- Takes a 60 N pull on a mains cord before the terminals feel it.
- Datum: the cord's axis where it is clamped, under a toaster; the clamp goes on from below.
- Cord: rubber, 6.5 across, three cores.
- Two posts, 5.8 across, stand 8.5 to either side and end level with the cord's lower side, 3.25 below the axis. They take 2.9 mm screws, 13 long, with heads 2.4 high.
- Above the cord a fixed saddle already presses 0.75 into it.
- A cover closes the space 10 below the axis. Free room is 20 to either side and 8 along the cord each way.
- Live parts are near. A repairer may undo it to change the cord.
- 100,000 a year.

The bar bridges the two posts and seats on them, so the posts and not the screwdriver set how far the cord is squeezed. It is 27 x 10 mm with rounded ends and 3.4 holes at 17 centres.

A ridge in the middle, 2.4 wide, presses 0.75 mm into the cord. With the saddle opposite, the cord is pinched from 6.5 to 5.0, a local bite that resists sliding. The ridge's sides slope 20°, so it dents the rubber and does not cut it.

Height is short: 6.75 mm from the cord's lower side to the cover. A 3.5 mm bar and a 2.4 mm screw head use 5.9 of it.

The material is PA6-GF30, stiff enough to span the posts, insulating, and in V0 grade because it lies beside live terminals. It is injection moulded, gated at one side.

The model, in FreeCAD:

```python
"""Cord clamp, drawn upside down.

z = 0 is the face that seats on the posts, 3.25 below the cord's axis.
+Z points down, away from the cord, and X runs across the cord.
"""

import math

import FreeCAD as App
import Part
from FreeCAD import Vector

SCREW_CLEAR = 3.4
CORD_D = 6.5
CLAMP_SPAN = 17
CLAMP_W = 10
CLAMP_T = 3.5
CORD_BITE = 0.75


def outline(inset, z):
    radius = 4
    x = (CLAMP_SPAN + CLAMP_W) / 2 - radius
    y = CLAMP_W / 2 - radius
    centres = [Vector(x, y, z), Vector(-x, y, z), Vector(-x, -y, z), Vector(x, -y, z)]
    arcs = [
        Part.makeCircle(radius - inset, c, Vector(0, 0, 1), 90 * i, 90 * (i + 1))
        for i, c in enumerate(centres)
    ]
    edges = []
    for arc, following in zip(arcs, arcs[1:] + arcs[:1]):
        start = arc.valueAt(arc.LastParameter)
        end = following.valueAt(following.FirstParameter)
        edges += [arc, Part.makeLine(start, end)]
    return Part.Wire(edges)


def bite_outline(inset, z):
    x = (CORD_D + 2) / 2 - inset
    y = 2.4 / 2 - inset
    return Part.makePolygon(
        [Vector(x, y, z), Vector(-x, y, z), Vector(-x, -y, z), Vector(x, -y, z), Vector(x, y, z)]
    )


body_inset = CLAMP_T * math.tan(math.radians(2))
body = Part.makeLoft([outline(0, 0), outline(body_inset, CLAMP_T)], True, True)

bite_inset = CORD_BITE * math.tan(math.radians(20))
bite = Part.makeLoft([bite_outline(bite_inset, -CORD_BITE), bite_outline(0, 0)], True, True)

holes = [
    Part.makeCylinder(SCREW_CLEAR / 2, CLAMP_T + 2, Vector(x, 0, -1))
    for x in (-CLAMP_SPAN / 2, CLAMP_SPAN / 2)
]

result = body.fuse(bite).cut(holes).removeSplitter()
Part.show(result)
```
